- Carries the solid rubber tyre of a sewer crawler's driving wheel. Datum: the wheel's outer face; depths run inward.
- Tyre: bore 97 mm, seated from depth 3 to 43, held by a 105 mm shoulder outside. Eight inward ribs, rounded to a 6 mm radius and 2 high, take the drive.
- Clamp ring: bolts on at depth 43 with sixteen M3 screws on an 82 mm circle, 5 mm into this part.
- Hub: a 20 mm spigot up to depth 5, a 47 mm flange facing outward at depth 15, six M3 x 12 screws on a 37 mm circle from outside, 7 mm into the hub.
- The axle screw and its washer must stay behind the outer face.
- Torque 10.5 N m peak; up to 110 N of wheel load.
- Grit and sewage.
- 800 a year.

Nearly everything here is round, so the rim is turned from a sawn slug of 6061-T6, then drilled and tapped. A clear anodised layer protects it.

The tyre sits on a 97 mm barrel against a 3 mm flange. Eight flutes, cut 2 mm deep with a 12 mm tool parallel to the axis, take its ribs. At the peak each rib passes 10.5 / 0.0485 / 8 = 27 N, so the rubber doesn't need bonding and a worn tyre can be replaced.

Behind the web the rim is bored to 70 mm. That saves weight and leaves a 13.5 mm wall, enough for the sixteen M3 threads between bore and flutes.

The web is 5 mm thick, from depth 10 to 15: M3 x 12 screws then reach 7 mm into the hub. The dish in front of it hides their heads and the axle screw from stones. Outer edges are bevelled, as hands grip the wheel there.

The part in build123d (millimetres):

```python
"""Large rim."""

import math
from build123d import *

LARGE = dict(d=152, w=46, y=140, face=105, barrel=97, hollow=70, circle=82, screws=16, lugs=26, tread=5.5)
RIM_FLANGE, DISH_D, DISH, WEB, RIM_BREAK = 3, 52, 10, 5, 0.4
HUB_CIRCLE = 37
HUB_SCREWS = 6
FLUTES, FLUTE_D, FLUTE_DEPTH = 8, 12, 2  # key the tyre to the rim
PITCHES = {2: 0.4, 2.5: 0.45, 3: 0.5, 4: 0.7, 5: 0.8, 6: 1, 8: 1, 10: 1.5, 12: 1.5, 16: 1.5, 20: 1.5}
CLEAR = {2: 2.4, 2.5: 2.9, 3: 3.4, 4: 4.5, 5: 5.5, 6: 6.6}
X, Y, Z = "XYZ"


def across(axis, at):
    """The sketch plane square to an axis. Its coordinates are y, z for X; x, z for Y; x, y for Z."""
    return {X: Plane.YZ.offset(at), Y: Plane.XZ.offset(-at), Z: Plane.XY.offset(at)}[axis]


def outline(*corners):
    """A closed wire through corners (u, v) or (u, v, radius)."""
    points, runs = [Vector(c[0], c[1]) for c in corners], []
    for k, corner in enumerate(corners):
        here, radius = points[k], corner[2] if len(corner) > 2 else 0
        back, on = (points[k - 1] - here).normalized(), (points[(k + 1) % len(points)] - here).normalized()
        half = math.acos(max(-1, min(1, back.dot(on)))) / 2
        if radius:
            middle = here + (back + on).normalized() * (radius / math.sin(half) - radius)
            runs.append([here + back * (radius / math.tan(half)), middle, here + on * (radius / math.tan(half))])
        else:
            runs.append([here])
    edges = []
    for run, following in zip(runs, runs[1:] + runs[:1]):
        if len(run) == 3:
            edges.append(Edge.make_three_point_arc(*run))
        if (run[-1] - following[0]).length > 1e-6:
            edges.append(Edge.make_line(run[-1], following[0]))
    return Wire(edges)


def shape(*corners):
    return Face(outline(*corners))


def disc(d, at=(0, 0)):
    return Face(Wire.make_circle(d / 2, Plane(origin=(*at, 0))))


def circle_of(d, count, start=0, at=(0, 0)):
    turns = [math.radians(start + 360 * k / count) for k in range(count)]
    return [(at[0] + d / 2 * math.cos(a), at[1] + d / 2 * math.sin(a)) for a in turns]


def pad(axis, start, end, *sketches, mode=Mode.ADD):
    """Extrudes sketches along an axis from start to end."""
    way = Vector(*(int(axis == a) for a in "XYZ")) * (1 if end > start else -1)
    return extrude([across(axis, start) * sketch for sketch in sketches], abs(end - start), dir=way, mode=mode)


def pocket(axis, start, end, *sketches):
    pad(axis, start, end, *sketches, mode=Mode.SUBTRACT)


def holes(axis, start, end, d, spots=((0, 0),)):
    pocket(axis, start, end, *(disc(d, spot) for spot in spots))


def tapped(axis, start, end, size, spots=((0, 0),)):
    """Blind threads from start to end, drilled three pitches deeper."""
    holes(axis, start, end + math.copysign(3 * PITCHES[size], end - start), size - PITCHES[size], spots)
    holes(axis, start, end, size, spots)


def turned(*steps, mode=Mode.ADD):
    """Revolves a half section of (diameter, z) about z."""
    revolve(Plane.XZ * shape(*((d / 2, *rest) for d, *rest in steps)), Axis.Z, mode=mode)


def flutes(size):
    return circle_of(size["barrel"] + FLUTE_D - 2 * FLUTE_DEPTH, FLUTES, 180 / FLUTES)


size = LARGE

back, edge = RIM_FLANGE - size["w"], RIM_BREAK
with BuildPart() as wheel:
    turned((20, -DISH), (DISH_D - 4, -DISH), (DISH_D - 4, -6 - edge), (DISH_D - 4 + 2 * edge, -6), (DISH_D, -6), (DISH_D, -0.8), (DISH_D + 1.6, 0),
           (size["face"] - 1.6, 0), (size["face"], -0.8), (size["face"], edge - RIM_FLANGE), (size["face"] - 2 * edge, -RIM_FLANGE), (size["barrel"], -RIM_FLANGE),
           (size["barrel"], back + 1), (size["barrel"] - 2, back), (size["hollow"] + 2 * edge, back), (size["hollow"], back + edge), (size["hollow"], -DISH - WEB),
           (21, -DISH - WEB), (20, 0.5 - DISH - WEB))
    holes(Z, -RIM_FLANGE, back, FLUTE_D, flutes(size))
    holes(Z, 0, back, CLEAR[3], circle_of(HUB_CIRCLE, HUB_SCREWS))
    tapped(Z, back, back + 6, 3, circle_of(size["circle"], size["screws"]))

result = wheel.part
```
